Between a robot's chest and its turning neck sits this cover, which also aims three cameras forward; 400 a year, indoors. With heights from the floor, it is held by two M3 screws above a deck at 1,392 mm, 64 mm to each side and 12 mm ahead of the centre, spacers being allowed, and it continues the torso's surface from 264 mm wide and 76 mm ahead at 1,420 mm to 100 mm and 46 mm at 1,456 mm, meeting the chest along an edge that climbs from 1,398 mm, 62 mm to each side, to 1,456 mm at 140 mm, and the back cover at 1,430 mm. The cameras are 14 mm across and 18.5 mm long, with their backs 61 mm ahead at 1,412 mm, 44 mm to each side, and 55.4 mm ahead at 1,410 mm in the centre, where a smoked pane covers the lens, and M8 eye bolts 42 mm to each side and 8 mm ahead of the centre must go in from above with the collar in place.

The cameras decide this part: their bores belong in the collar itself, so that they keep their aim when it is taken off. I mould it in PC-ABS with a 2.5 mm wall and paint it black.

The shell opens upward, so the main tool moves up and down. The camera pockets face forward and would lock it in, so slides from the front form them. Each bore is about 14.2 mm at its back and slightly wider in front, and the cameras are glued in. The bores alone don't aim them: the pockets leave only 2.4 mm of plastic round the outer bores and 3.4 mm round the centre one, so a camera can lean by more than 4 degrees. So I have them glued in a jig, which holds each one straight ahead and at its depth until the glue has set.

Behind the front skin, thicker plastic gives the bores a seat. In the middle it is cut back to a flat 74 mm ahead of the centre, where a 1.5 mm pane is bonded into a window that is wider at its foot.

The neck opening is 106 mm wide, so the eye bolts pass inside its rim with their rings edge-on. Two short bosses under the roof rest on 40 mm hexagon spacers, which bring the screw seats up to 1,432 mm.

The spacers are that long for the eye bolts' sake: an M8 ring is 36 mm across and sweeps 18 mm round its bolt, and bosses that came down to the hem would leave it 17.1 mm. The spacers, 5.5 mm across their flats, leave it 19.2 mm. The bosses end 9 mm above the ring's middle even when its 13 mm thread only begins to bite, and so clear it by 1.5 mm.

The part in build123d (millimetres):

```python
"""Collar."""

import math
from bisect import bisect
from functools import cache
from itertools import accumulate
from types import SimpleNamespace
from build123d import *

CUT = Mode.SUBTRACT
X, Y, Z = Vector(1, 0, 0), Vector(0, 1, 0), Vector(0, 0, 1)
WALL = 2.5
SEAM = 0.6
DRAFT = 1.5
TORSO = ((1000, 112, -102, 102, 3.2), (1075, 113, -109, 109, 3.2), (1150, 115, -116, 116, 3.2), (1200, 123, -119, 119, 3.1), (1260, 138, -120, 120, 3),
         (1315, 149, -116, 116, 3), (1370, 150, -104, 104, 3), (1405, 147, -87, 87, 2.8), (1420, 132, -76, 76, 2.5), (1430, 101, -68, 68, 2.3),
         (1440, 78, -60, 60, 2.2), (1456, 50, -46, 46, 2))
COLLAR_EDGE = ((140, 1470), (140, 1456), (62, 1398, 22))
NAPE_Z = 1430
SHELF_T = 8
NECK_DECK_Z = 1384
COLLAR_WELLS = [(-64, -12), (64, -12)]
COLLAR_CAMERAS = [(-44, -61, 1412), (0, -55.4, 1410), (44, -61, 1412)]  # their backs; the middle one looks through a smoked pane
COLLAR_EYE, COLLAR_LENS = ((53.6, 1423, 1), (73, 1410.5, 1.5), (61, 1402.5, 6), (53.6, 1402, 1.5)), ((31.2, 1419.3, 2), (51.4, 1422.5, 4), (51.4, 1401.5, 4), (41.5, 1401.5, 3))
COLLAR_WINDOW = ((29, 1418.5, 1.5), (39, 1401.5, 1))
PANE_Y = -74
SHELL_SPACER = 40  # so long that the bosses end above the sweep of the eye bolts' rings


def both_sides(half):
    """An outline from its right half, given from top to bottom."""
    return [*half, *((-p[0], *p[1:]) for p in half[::-1])]


def outline(points, grow=0):
    """A face through corners (u, v) or rounded corners (u, v, radius), with all sides moved out by grow."""
    ring = [Vector(*p[:2]) for p in points]
    sense = math.copysign(1, sum(a.cross(b).Z for a, b in zip(ring, ring[1:] + ring[:1])))
    ends = []
    for k, at in enumerate(ring):
        a, b = (ring[k - 1] - at).normalized(), (ring[(k + 1) % len(ring)] - at).normalized()
        half, convex = math.acos(a.dot(b)) / 2, math.copysign(1, b.cross(a).Z) * sense
        inward = (a + b).normalized()
        at -= inward * (convex * grow / math.sin(half))
        r = points[k][2] + convex * grow if len(points[k]) > 2 else 0
        ends.append((at + a * (r / math.tan(half)), at + inward * (r / math.sin(half) - r), at + b * (r / math.tan(half))) if r > 0 else (at,))
    edges = []
    for this, following in zip(ends, ends[1:] + ends[:1]):
        if len(this) == 3:
            edges.append(Edge.make_three_point_arc(*this))
        if (following[0] - this[-1]).length > 1e-6:
            edges.append(Edge.make_line(this[-1], following[0]))
    return Face(Wire(edges))


def corners(u0, u1, v0, v1, r=0):
    return [(u, v, r) if r else (u, v) for u, v in ((u0, v0), (u1, v0), (u1, v1), (u0, v1))]


def oblong(*sizes):
    return outline(corners(*sizes))


def across(axis, at):
    """The sketch plane square to an axis: (y, z) across x, (x, z) across y, (x, y) across z."""
    return {"x": Plane.YZ.offset(at), "y": Plane.XZ.offset(-at), "z": Plane.XY.offset(at)}[axis]


def slab(sketch, axis, start, end):
    return Solid.extrude(across(axis, start) * sketch, {"x": X, "y": Y, "z": Z}[axis] * (end - start))


def turned(profile, axis="z", centre=(0, 0)):
    """The solid of a profile (radius, place along the axis), revolved about that axis."""
    along = {"x": X, "y": Y, "z": Z}[axis]
    plane = Plane(across(axis, 0).from_local_coords(centre), z_dir=along, x_dir=across(axis, 0).x_dir)
    return plane * Solid.revolve(Plane.XZ * outline(profile), 360, Axis.Z)


def twins(*solids):
    """These solids of the left side, and their mirror images."""
    return [*solids, *(solid.mirror(Plane.YZ) for solid in solids)]


def section(z, x0, x1, y0, y1, n, mid, slope, skirt):
    """A skin's outline at height z: x0 to x1 wide at y = mid, y0 to y1 deep. n: 2 an ellipse, 3 full, 6 nearly square; slope is the draft from mid.
    skirt: behind mid its sides run straight on."""
    x, half, edges = (x0 + x1) / 2, (x1 - x0) / 2, []
    for deep in (y0 - mid, y1 - mid):
        lean = min(slope * abs(deep), 0.6 * half)
        turns = [k * math.pi / 200 for k in range(201)]
        rise = [abs(math.sin(t)) ** (2 / n) if 0 < k < 200 else 0 for k, t in enumerate(turns)]
        fine = [(x + (half - lean * r) * math.copysign(abs(math.cos(t)) ** (2 / n), math.cos(t)), mid + deep * r) for t, r in zip(turns, rise)]
        run = [0, *accumulate(math.dist(a, b) for a, b in zip(fine, fine[1:]))]
        spots = [(bisect(run, s := run[-1] * k / 12) - 1, s) for k in range(1, 12)]
        between = [[a + (b - a) * (s - run[i]) / (run[i + 1] - run[i]) for a, b in zip(fine[i], fine[i + 1])] for i, s in spots]
        ways = [Vector(-lean, way * deep, 0).normalized() * (run[-1] / 12) for way in (1, -1)]
        edges.append(Edge.make_spline([Vector(*p, z) for p in (fine[0], *between, fine[-1])], ways, parameters=list(range(13)), scale=False))
    if skirt:
        flare = slope * (y1 - mid)
        edges[1:] = Wire.make_polygon([(x0, mid, z), (x0 - flare, y1, z), (x1 + flare, y1, z), (x1, mid, z)], close=False).edges()
    return Wire(edges)


def even(rows, count):
    """Rows at even steps, on curves that pass through the given ones and never overshoot them."""
    steps = [math.hypot(b[0] - a[0], max(abs(v - u) for u, v in zip(a[1:5], b[1:5]))) for a, b in zip(rows, rows[1:])]
    rates = [[(v - u) / h for u, v in zip(a, b)] for a, b, h in zip(rows, rows[1:], steps)]
    slopes = [rates[0], *([2 * p * q / (p + q) if p * q > 0 else 0 for p, q in zip(a, b)] for a, b in zip(rates, rates[1:])), rates[-1]]
    out = []
    for i in range(count):
        s, k = i * sum(steps) / (count - 1), 0
        while k < len(steps) - 1 and s > steps[k]:
            s, k = s - steps[k], k + 1
        t, h = s / steps[k], steps[k]
        out.append([(1 + 2 * t) * (1 - t) ** 2 * a + t * (1 - t) ** 2 * h * p + t * t * (3 - 2 * t) * b + t * t * (t - 1) * h * q for a, b, p, q in zip(rows[k], rows[k + 1], slopes[k], slopes[k + 1])])
    return out


@cache
def skin(rows, wall=0.0, mid=0.0, draft=0.0, count=22, skirt=False):
    """A smooth solid through rows (z, x0, x1, y0, y1, n), widest at y = mid. With wall: the surface that lies so far inside it."""
    rows = even(rows, count)
    pairs = [(rows[max(k - 1, 0)], rows[min(k + 1, count - 1)]) for k in range(count)]
    slopes = [[(b[i] - a[i]) / (b[0] - a[0]) * (-1 if i % 2 else 1) for i in range(1, 5)] for a, b in pairs]
    sections = []
    for row, slope in zip(rows, slopes):
        mean = sum(slope) / 4
        rise = wall * mean / math.hypot(1, mean)
        sides = [row[i] + (wall * math.hypot(1, s) - rise * s) * (1 if i % 2 else -1) for i, s in zip(range(1, 5), slope)]
        steep = min(math.hypot(1, max(abs(slope[0]), abs(slope[1]))), 4)
        sections.append(section(row[0] + rise, *sides, row[5], mid, math.tan(math.radians(draft)) * steep, skirt))
    return Solid.make_loft(sections)


def centred(*rows):
    """Rows (z, half width, y0, y1, n) of a skin that is the same to both sides."""
    return tuple((z, -half, half, y0, y1, n) for z, half, y0, y1, n in rows)


def tapered(shape, axis, start, end, angle=DRAFT, grow=0, at=None):
    """A prism that widens by angle toward its end, and has its size at the start or at at. shape: the corners of an outline, or a function that gives a face moved out by so much."""
    face = shape if callable(shape) else lambda by: outline(shape, by)
    spread = lambda level: (level - (start if at is None else at)) * math.copysign(1, end - start) * math.tan(math.radians(angle))
    return Solid.make_loft([across(axis, level) * face(grow + spread(level)).outer_wire() for level in (start, end)], ruled=True)


def drafted(points, side, grow=0):
    """An opening along y that widens by 1 degree to the front (side -1) or back (1), and has its size 80 from the parting."""
    return tapered(points, "y", -10 * side, 150 * side, 1, grow, 80 * side)


def post(at, seat, side, d=8, pilot=0, depth=0, cored=0, axis="y"):
    """A drafted boss, from its seat out into the shell on that side, with a pilot hole for a tapping screw. A tall one is cored wider down to the pilot."""
    mouth = [(d / 2 - 2, cored), (d / 2 - 1.7, 0)] if cored else []
    hole = [(0, cored + depth), (pilot / 2 - 0.12, cored + depth), (pilot / 2, cored), *mouth] if pilot else [(0, 0)]
    return turned([(r, seat + side * y) for r, y in (*hole, (d / 2, 0), (d / 2 + 0.8, 80), (0, 80))], axis, at)


def well(at, axis, seat, side, floor=2):
    """The recess and hole for an M3 screw that goes in from outside, through a boss that stands on seat."""
    return turned([(0, seat - side), (1.7, seat - side), (1.7, seat + side * floor), (3.25, seat + side * floor), (4.3, seat + side * 80), (0, seat + side * 80)], axis, at)


def behind(axis, level, side):
    """All that lies behind a plane, seen from that side."""
    return slab(oblong(-300, 300, -700, 1800), axis, level, level - side * 600)


def moulding(outer, room, axis, side, parting, windows=(), reliefs=(), bosses=(), slides=()):
    """A shell whose cavity leaves along the axis toward that side. parting: its level, or the solid behind it. The cavity forms the windows, the core the room with its
    bosses and the reliefs; slides are pairs of a solid and the way that it leaves."""
    base = behind(axis, parting, side) if isinstance(parting, (int, float)) else parting
    for boss in bosses:
        room, base = room - boss, base - boss
    return SimpleNamespace(outer=outer, room=room, base=base, axis=axis, side=side, windows=windows, reliefs=reliefs, slides=slides)


TORSO_SKIN = dict(rows=centred(*TORSO), draft=DRAFT, count=30)


def beyond(solid):
    return slab(oblong(-250, 250, 0, 1800), "y", -135, 135) - solid


def torso_panel(axis, side, parting, **features):
    return moulding(skin(**TORSO_SKIN), skin(wall=WALL, **TORSO_SKIN), axis, side, parting, **features)


def collar_form():
    """Slides from the front form the centre window, and the lens and eye pockets beside it."""
    seat, hem = NECK_DECK_Z + SHELF_T + SHELL_SPACER, COLLAR_EDGE[2][1] + 0.8
    plan = both_sides([(82, -160), (80, -76), (56, -67), (53, -72), (36, -72), (34, PANE_Y), (12, PANE_Y), (9, -73)])
    floor = slab(outline(plan), "z", 1390, 1440)
    _, middle, outer = (turned([(0, -66), (7.03, -66), (7.2, -75), (0, -75)], "y", (x, z)) for x, _, z in COLLAR_CAMERAS)
    eye, lens = (tapered(edge, "y", -60, -150, 1, at=-75) & floor for edge in (COLLAR_EYE, COLLAR_LENS))
    window = tapered(both_sides(COLLAR_WINDOW), "y", PANE_Y, -150, 1) + middle
    kept = drafted(both_sides(COLLAR_EDGE), -1, -SEAM) - behind("y", -SEAM / 2, -1) + slab(oblong(-120, 120, NAPE_Z + 2, 1468), "y", -5, 100)
    posts = [post(p, seat, 1, 10, axis="z") for p in COLLAR_WELLS]
    return torso_panel("z", 1, hem, windows=[tapered(corners(-53, 53, -62, 48, 46), "z", 1425, 1470, 3, at=1445), *(well(p, "z", seat, 1) for p in COLLAR_WELLS)],
                       reliefs=[beyond(kept) - posts], bosses=[tapered(plan, "z", hem, 1436, 1, 2.2), *posts],
                       slides=[(slide, "-Y") for slide in (window, *twins(eye, lens + outer))])


form = collar_form()

with BuildPart() as shell:
    add(form.outer)
    for cut in (form.base, form.room, *form.windows, *form.reliefs, *(slide for slide, _ in form.slides)):
        add(cut, mode=CUT)

result = shell.part
```
